The rover's soil scoop is a milled aluminium bucket, open on one side. Your part closes that side and joins the bucket to the wrist servo.

Datum is the wrist's axis, x forward, y away from the mouth. The bucket's outline has its lip at (-52, -18), heel at (-42, 13), lower back at (-7, 13) and upper back at (-7, -18); heel and lower back are rounded by 8 and 6.2 mm. Its walls are 1.5 mm thick, and it extends 32 mm sideways from your part. The servo's horn is a 13 mm disc with M2 threads at y = ±4.5, for M2x6 screws that may enter it by 4 mm.

No fine sand may leak out. The wrist gives 0.4 N m at most, or 7.3 N at the lip. The slot in the tray leaves 15 mm in front of the axis. One per rover, two a year.

The part is flat, so I laser-cut it from 5052 sheet, which can be welded to the bucket. Its edge follows the bucket's outline on every side but the back, where the plate runs on past it. A weld all round keeps the sand in.

The wrist's axis lies 7 mm in front of the bucket's back, so the plate needs an ear there. I draw an 18 mm circle round the axis and join it to the outline with straight tangents. That leaves no notch where the load passes, and the ear ends 9 mm ahead of the axis, inside the slot's 15.

The plate is 2 mm thick, which lets the M2x6 screws enter the horn by 4 mm. The worst load is 7.3 N at the bucket's far corner, 33 mm out: 240 N mm. Across the ear, less two 2.4 mm holes, that is about 27 MPa. The screws, 9 mm apart, take 44 N each at full torque.

The part in CadQuery (millimetres):

```python
"""Scoop cheek. The bucket's second side, welded on all round so that no sand runs out; its ear goes on the wrist's horn."""

from math import acos, atan2, cos, hypot, pi, sin
import cadquery as cq

THICK = 2
WRIST_HORN = (13, 4.5)  # diameter, and radius of its two holes
BUCKET_LIP = (-52, -18)
BUCKET_HEEL = (-42, 13)
BUCKET_BACK = -7
EAR_D = 18
BACK_R = 6.2
HEEL_R = 8


def on_circle(r, angle, u=0, v=0):
    return u + r * cos(angle), v + r * sin(angle)


ear_r = EAR_D / 2
mouth, low = BUCKET_LIP[1], BUCKET_HEEL[1]
back = (BUCKET_BACK - BACK_R, low - BACK_R)  # centre of the rounded back corner

# directions from the ear's centre to where the straight sides touch it
lower = atan2(mouth, BUCKET_BACK) + acos(ear_r / hypot(BUCKET_BACK, mouth))
upper = atan2(back[1], back[0]) - acos((ear_r - BACK_R) / hypot(*back))

result = (
    cq.Workplane("XY")
    .workplane(offset=-THICK)
    .moveTo(*BUCKET_LIP)
    .lineTo(BUCKET_BACK, mouth)
    .lineTo(*on_circle(ear_r, lower))
    .threePointArc((ear_r, 0), on_circle(ear_r, upper))
    .lineTo(*on_circle(BACK_R, upper, *back))
    .threePointArc(on_circle(BACK_R, (upper + pi / 2) / 2, *back), (back[0], low))
    .lineTo(*BUCKET_HEEL)
    .close()
    .extrude(THICK)
    .edges("|Z")
    .edges(cq.selectors.NearestToPointSelector((*BUCKET_HEEL, -THICK / 2)))
    .fillet(HEEL_R)
    .faces(">Z")
    .workplane(origin=(0, 0, 0))
    .pushPoints([(0, s * WRIST_HORN[1]) for s in (1, -1)])
    .hole(2.4)
)
```
